A hollow spindle carries an encoder's glass disc and clamps onto the tail of a motor shaft. Datum: the spindle's front end; lengths run backward.

- Motor shaft: 8 f6, with a waist 7.5 mm across and 3.1 wide, centred at 23.5. The spindle must lock there at any angle and come off again.
- Two bearings, 12 mm bore and 5 wide, with a 1.2 mm spacer between, from 2.8 to 14. They are fitted from the front and kept by a 1 mm circlip.
- Glass disc with a 14.2 mm hole, glued on from behind with its front face at 16.35. Light passes it from radius 12 outward.
- A still circuit board with a 16 mm hole lies from 19 to 20.6; clamping tools reach in only behind it.
- A cap leaves 15.8 mm across and ends at 27.4.
- 3,000 rpm; the disc must run true. 20,000 a year.

True running decides how this is made. Bore, journal and grooves are turned in one chucking, and the journal is then ground on a mandrel in the bore. Stainless 303 turns cleanly and does not rust beside the optics.

The journal is 12 mm up to a shoulder at 14, where the rear bearing stops. A circlip groove in front closes the pair and still leaves 1.75 mm of wall over the bore.

Behind the bearings a flange 21 mm across gives the disc a broad glue face, yet ends 1.5 mm inside the light. The 14 mm barrel behind it leaves the disc 0.1 mm of play all round, so it can be pushed true before the glue sets.

The barrel runs on to 26.5, through the board. There two M2.5 set screws, a quarter turn apart, reach the shaft's waist through a 3 mm wall, which gives them enough thread.

The model, in CadQuery:

```python
"""Encoder hub. Its front end is z = 0 and z runs backward; sizes named _AT count from the motor's mounting face, 90.5 in front of that end."""

from math import cos, radians, sin
import cadquery as cq

HOUSING_AT, HOUSING_L = 10, 67
SHIELD_AT = HOUSING_AT + HOUSING_L
SHIELD_T = 7.5
SEAT_AT = SHIELD_AT + SHIELD_T  # the motor's rear face, which carries the encoder
LEAD_IN = 0.5
ENCODER_BEARING = (12, 21, 5)  # 6801
HUB_JOURNAL_OVER = 0.001
CLIP_GROOVE_W = 1.1
HUB_CLIP_GROOVE_D = 11.5
RELIEF_W, RELIEF_DEPTH = 1.1, 0.2
TAIL_D = 8
WING_RISE = 4
EAR_RISE = 3.5
ENCODER_AT = SEAT_AT + WING_RISE + EAR_RISE
ENCODER_L = 17.5
ENCODER_LIP_T = 1
SHIM, SPACER = (20.6, 18.5, 0.3), (14, 12.1, 1.2)  # the shim is chosen to give the optical gap
ENCODER_BEARINGS_AT = [ENCODER_AT + ENCODER_LIP_T + SHIM[2] + k * (ENCODER_BEARING[2] + SPACER[2]) for k in range(2)]
ENCODER_SEAT_END = ENCODER_BEARINGS_AT[1] + ENCODER_BEARING[2] - ENCODER_AT
ENCODER_BOARD_AT = ENCODER_AT + ENCODER_L
DETECTOR = (5, 5, 0.9)
GLASS_T = 0.5
MASK_T = 1.1
OPTICAL_GAP = 0.15
MASK_AT = ENCODER_BOARD_AT - DETECTOR[2] - MASK_T
DISC_AT = MASK_AT - OPTICAL_GAP - GLASS_T
HUB_AT, HUB_L, HUB_D, HUB_FLANGE_D, HUB_FLANGE_T = 90.5, 26.5, 14, 21, 1.5
SET_SCREW_AT = 114
SET_SCREW_D = 2.5
SET_SCREW_ANGLES = (90, 0)


def polar(r, angle):
    return r * cos(radians(angle)), r * sin(radians(angle))


def half_section(points):
    """A closed (radius, z) outline, to be revolved about Z."""
    return cq.Workplane("XZ").polyline(points).close()


HUB_CLIP_Z, HUB_SHOULDER_Z = ENCODER_BEARINGS_AT[0] - HUB_AT, ENCODER_AT + ENCODER_SEAT_END - HUB_AT
HUB_DISC_Z, HUB_JOURNAL_D = DISC_AT - HUB_AT, ENCODER_BEARING[0] + HUB_JOURNAL_OVER
HUB_FRONT = [(HUB_JOURNAL_D / 2 - 0.3, 0), (HUB_JOURNAL_D / 2, 0.3), (HUB_JOURNAL_D / 2, HUB_SHOULDER_Z), (HUB_D / 2, HUB_SHOULDER_Z),
             (HUB_D / 2, HUB_DISC_Z - HUB_FLANGE_T), (HUB_FLANGE_D / 2, HUB_DISC_Z - HUB_FLANGE_T)]
HUB_REAR = [(HUB_D / 2 - 0.3, HUB_L), (HUB_D / 2, HUB_L - 0.3), (HUB_D / 2, HUB_DISC_Z), (HUB_FLANGE_D / 2, HUB_DISC_Z)]
HUB_GROOVES = [(HUB_CLIP_GROOVE_D, HUB_CLIP_Z - CLIP_GROOVE_W, CLIP_GROOVE_W), (ENCODER_BEARING[0] - 2 * RELIEF_DEPTH, HUB_SHOULDER_Z - RELIEF_W, RELIEF_W)]

hub = half_section(
    [(TAIL_D / 2, LEAD_IN), (TAIL_D / 2 + LEAD_IN, 0), *HUB_FRONT, *HUB_REAR[::-1], (TAIL_D / 2, HUB_L)]
).revolve(360, (0, 0, 0), (0, 1, 0))
for root, at, width in HUB_GROOVES:
    groove = half_section([(root / 2, at), (HUB_D, at), (HUB_D, at + width), (root / 2, at + width)])
    hub = hub.cut(groove.revolve(360, (0, 0, 0), (0, 1, 0)))
for angle in SET_SCREW_ANGLES:
    plane = cq.Plane(origin=(0, 0, SET_SCREW_AT - HUB_AT), xDir=(0, 0, 1), normal=(*polar(1, angle), 0))
    hub = hub.cut(cq.Workplane(plane).circle(SET_SCREW_D / 2).extrude(HUB_D))

result = hub
```
